- Locks an M16x1 stop screw against the rear face of a lug and covers the thread that sticks out.
- Datum: the lug's rear face and the screw's axis. The screw stands out 23.5 mm, or 11.5 mm when set fully in.
- A deck runs 11.5 mm below the axis as far as 29 mm behind the lug, where the housing ends. The part must turn freely above it.
- The screw is set with a hexagon key from the rear while the lock is loose.
- Shocks of 0.5 J reach the screw each stroke and must not loosen it.
- Indoor use, in plain view.
- Yearly need: 3,000, two per slide.

Turning above the deck limits the corners to a radius of 11.5 mm. A hexagon 19 mm across flats has 10.97, so it clears by 0.5 mm in any position and still leaves 1.5 mm of wall over the 16 mm thread.

The length of 34 mm does two jobs. It covers the whole 23.5 mm of screw, and it carries the hexagon 5 mm past the housing's end, where a thin spanner has room. The M16x1 thread runs right through, so it grips at least 10 mm of screw at any setting, and the rear stays open for the key.

Hexagon bar in free-cutting steel already has the flats. It is sawn, drilled, threaded and bevelled at 30° on both ends, then zinc plated.

The model, in CadQuery:

```python
"""Lock sleeve."""

import math
import cadquery as cq

LEAD = 0.4  # lead-in of seats and holes
STOP_THREAD = 16
SLEEVE_AF, SLEEVE_L = 19, 34


def sleeve_ends():
    """(diameter, depth) of the 30 degree cones that take the corners off the lock sleeve's ends."""
    face, beyond = SLEEVE_AF - 0.4, SLEEVE_AF + 3.6
    return (face, 0), (beyond, (beyond - face) / 2 * math.tan(math.radians(30)))


(face, _), (beyond, depth) = sleeve_ends()
envelope = (
    cq.Workplane("XZ")
    .polyline([
        (0, 0),
        (face / 2, 0),
        (beyond / 2, depth),
        (beyond / 2, SLEEVE_L - depth),
        (face / 2, SLEEVE_L),
        (0, SLEEVE_L),
    ])
    .close()
    .revolve(360, (0, 0, 0), (0, 1, 0))
)
sleeve = (
    cq.Workplane("XY")
    .polygon(6, SLEEVE_AF / math.cos(math.radians(30)))
    .extrude(SLEEVE_L)
    .faces(">Z")
    .workplane(origin=(0, 0, SLEEVE_L))
    .hole(STOP_THREAD)
    .edges("%CIRCLE")
    .chamfer(LEAD)
    .intersect(envelope)
)

result = sleeve
```
